A small gripper takes a spring contact by its upper end and pushes it into a plastic housing. This is its fixed finger.

Datum: tool axis, with z = 0 at the contact's top end. The moving jaw closes along +x.
- Contact: 0.3 mm thick, 5 mm wide, 14 mm long. Its back lies at x = 0.2.
- The housing's top comes up to z = -6 and the cutting die's to z = -5.
- A contact already placed stands at x = 4.9, up to z = 0.
- Tool seat: a face at y = 23, reaching to x = 26, with M3 screws coming through it at x = 20, z 12 and 20, and entering 5.5 mm.
- The moving jaw's body sweeps above z = 28. The slide that carries it lies above z = 25, from y = 3 to the seat.
- Loads: 28 N grip near the contact's end, 50 N downward push. The push must not rely on friction.
- 48 a year, each working every few seconds.

The finger must fit between two contacts. It is 3 mm thick, from x = 0.2 to 3.2, which leaves 1.7 mm to the contact already placed. It is 6 mm wide for a 5 mm contact and ends at z = -4, 1 mm above the die.

At z = 0.2 a step juts out 0.6 mm over the contact's end, twice the contact's thickness. The contact slides up 0.2 mm and then is pushed positively. The 50 N bears on 0.3 x 5 mm, or 33 MPa.

Above z = 8, clear of placed contacts, the finger joins a block 16 mm high that reaches back to the seat at y = 23 and holds two M3 threads. It ends at z = 24, 1 mm below the jaw's slide and 4 mm below the moving jaw.

The grip bends the finger most at the block: 28 N x 10.5 mm on a 6 x 3.6 mm section gives 23 MPa. Strength is ample, so wear decides: O1 tool steel, milled from bar and hardened at the finger.

CAD program (FreeCAD, mm):

```python
"""Contact anvil. x and y are the brief's; the brief's z = 0, the contact's top end, is at z = 215 here."""

import FreeCAD as App
import Part
from FreeCAD import Vector

PY = Vector(0, 1, 0)


class Span:
    def __init__(self, lo, hi):
        self.lo, self.hi = lo, hi
        self.mid = (lo + hi) / 2
        self.size = hi - lo


class Block:
    """A box by its three spans; a single number is a size centred on the origin."""

    def __init__(self, x, y, z):
        self.x, self.y, self.z = (Span(*s) if isinstance(s, tuple) else Span(-s / 2, s / 2) for s in (x, y, z))


def pair(offset, about=0):
    return about - offset, about + offset


PITCH = {3: 0.5, 4: 0.7, 5: 0.8, 6: 1, 8: 1.25, 10: 1.5, 16: 2, 20: 1.5, 22: 1.5}
TAP_DRILL = {3: 2.5, 4: 3.3, 5: 4.2, 6: 5, 8: 6.8, 10: 8.5, 16: 14}
STRIP_T = 0.3
CARRIAGE_TOP = 43
BEAM_Y = Span(105, 117)
HEAD_Y = Span(BEAM_Y.lo - CARRIAGE_TOP - 8, BEAM_Y.lo - CARRIAGE_TOP)
LIFT_HEIGHT = 23
SEAT = Block((-22, 26), (HEAD_Y.lo - LIFT_HEIGHT - 8, HEAD_Y.lo - LIFT_HEIGHT), (222, 310))
JAW_PLATE = Block((-20, 8), 6, (243, 267))
FINGER = 3
FIXED_JAW = Block((0, SEAT.x.hi), (JAW_PLATE.y.lo, SEAT.y.lo), (223, 239))
# size, length, grip, side of the heads, points where the screws enter the tapped piece
FIXED_JAW_SCREWS = (3, 10, 4.5, PY, [Vector(20, SEAT.y.lo, z) for z in pair(4, FIXED_JAW.z.mid)])
CONTACT_JAWS = (0.2, 211)  # face, tip
SHOULDER, SHOULDER_Z = 2 * STRIP_T, CONTACT_JAWS[1] + 4.2  # the anvil's step pushes the contact in by its tip


def block(b):
    return Part.makeBox(b.x.size, b.y.size, b.z.size, Vector(b.x.lo, b.y.lo, b.z.lo))


def tap(size, length, grip, side, points):
    """Blind tapped holes, with the tap drill's run-out below the thread."""
    down = side * -1
    depth = length + 1.5 * PITCH[size] - grip
    drill_depth = depth + 2 * PITCH[size]
    radius = TAP_DRILL[size] / 2
    holes = []
    for p in points:
        bottom = p + down * drill_depth
        thread = Part.makeCylinder(size / 2, depth, p, down)
        drill = Part.makeCylinder(radius, 2 * PITCH[size] + 1, bottom, side)
        point = Part.makeCone(radius, 0, 0.6 * radius, bottom, down)
        holes.append(thread.multiFuse([drill, point]))
    return holes


def fixed_jaw(face, tip, shoulder):
    jaw = block(Block((face - shoulder, FIXED_JAW.x.hi), (FIXED_JAW.y.lo, FIXED_JAW.y.hi), (FIXED_JAW.z.lo, FIXED_JAW.z.hi)))
    finger = block(Block((face, face + FINGER), JAW_PLATE.y.size, (tip, FIXED_JAW.z.lo)))
    step = block(Block((face - shoulder, face), JAW_PLATE.y.size, (SHOULDER_Z, FIXED_JAW.z.lo)))
    jaw = jaw.multiFuse([finger, step]).removeSplitter()
    return jaw.cut(tap(*FIXED_JAW_SCREWS)).removeSplitter()


result = fixed_jaw(*CONTACT_JAWS, SHOULDER)
Part.show(result)
```
